- Top and upper sides of a robot's box-shaped head. It goes on from above, after the head's underside and back are built.
- Datum: the head's middle; x to the side, y forward, z up.
- Back and face are eight-sided pans, 378.2 wide × 206.2 high, corners cut at 45 degrees by 39.5. Their outer faces are at y -90 and 90.
- The back has holes for 3.2 mm rivets at y -81: on top at x ±25, ±75 and ±125, on the sides at z -4 and 46.
- The face has M4 threads at y 81: on top at x ±110, on the sides at z 46.
- The lower rim ends at z -45.15.
- An ear on each side, held by an M4 screw at y 0, z 0. An aerial with a 5.8 mm insulating spigot stands in the middle of the top.
- Seen from all sides and touched. Five a year.

The pans give the head its shape, and this piece wraps them. One strip of 0.91 mm aluminium, 180 mm deep, with four bends of 45 degrees forms sides, slopes and top, so no seam shows above the ears. Its inner face lies on the pans' flanges and its edges end flush with their outer faces. Outside it measures 380 mm across.

It ends at z -44.85, which leaves a 0.3 mm seam to the lower rim. The sides are straight from there up to the slopes, so the piece drops over the finished back from above.

Ten 3.3 mm holes at the back take rivets, since that joint stays closed. Four 4.5 mm holes at the front let the face be unscrewed. Each ear has a 4.5 mm hole, and the aerial one of 6 mm.

A laser and a press brake make it without a special die. Brushing gives the grain and breaks the edges by 0.2 mm.

The part in CadQuery (millimetres):

```python
"""Upper head rim."""

import math
import cadquery as cq

SKIN = 0.91  # aluminium 5052
BEND = 1  # inside radius
CORNER = BEND + SKIN  # outside radius
SEAM = 0.3  # gap between two flanges
EDGE_BREAK = 0.2  # brushed onto the cut edges of large sheets that a hand meets; small ones are tumbled
CLEAR = {4: 4.5}
RIVET_HOLE = 3.3

HEAD_W = 380
HEAD_H = 208
HEAD_D = 180
HEAD_CUT = 40
HEAD_SEAM = -45
AERIAL_HOLE = 6

RIVET_Y = 9 - HEAD_D / 2
SCREW_Y = HEAD_D / 2 - 9


def octagon(inset=0):
    """The head's upper corners, from the right side over the top."""
    x, z, cut = HEAD_W / 2 - inset, HEAD_H / 2 - inset, HEAD_CUT - inset * (2 - math.sqrt(2))
    return [(x, z - cut), (x - cut, z), (cut - x, z), (-x, z - cut)]


def block(inset, radius):
    """The upper head as a solid block with rounded corners."""
    x, z = HEAD_W / 2 - inset, HEAD_SEAM + SEAM / 2
    return (
        cq.Workplane("XZ")
        .polyline([(x, z), *octagon(inset), (-x, z)])
        .close()
        .extrude(HEAD_D / 2, both=True)
        .edges("|Y and (not <Z)")
        .fillet(radius)
    )


def drills(plane, points, d):
    return cq.Workplane(plane).pushPoints(points).circle(d / 2).extrude(HEAD_W, both=True)


rim = block(0, CORNER).cut(block(SKIN, BEND))

# Chamfers the sheet's outline on both faces, but not its round holes
rim = (
    rim.faces("<Y or >Y or <Z")
    .edges()
    .filter(lambda edge: abs(edge.Length() - SKIN) > 0.001)
    .chamfer(EDGE_BREAK)
)

# Top
rim = (
    rim.cut(drills("XY", [(x, RIVET_Y) for x in range(-125, 126, 50)], RIVET_HOLE))
    .cut(drills("XY", [(x, SCREW_Y) for x in (-110, 110)], CLEAR[4]))
    .cut(drills("XY", [(0, 0)], AERIAL_HOLE))
)

# Both sides, with the ear screws in the middle
rim = (
    rim.cut(drills("YZ", [(RIVET_Y, z) for z in (-4, 46)], RIVET_HOLE))
    .cut(drills("YZ", [(SCREW_Y, 46), (0, 0)], CLEAR[4]))
)

result = rim
```
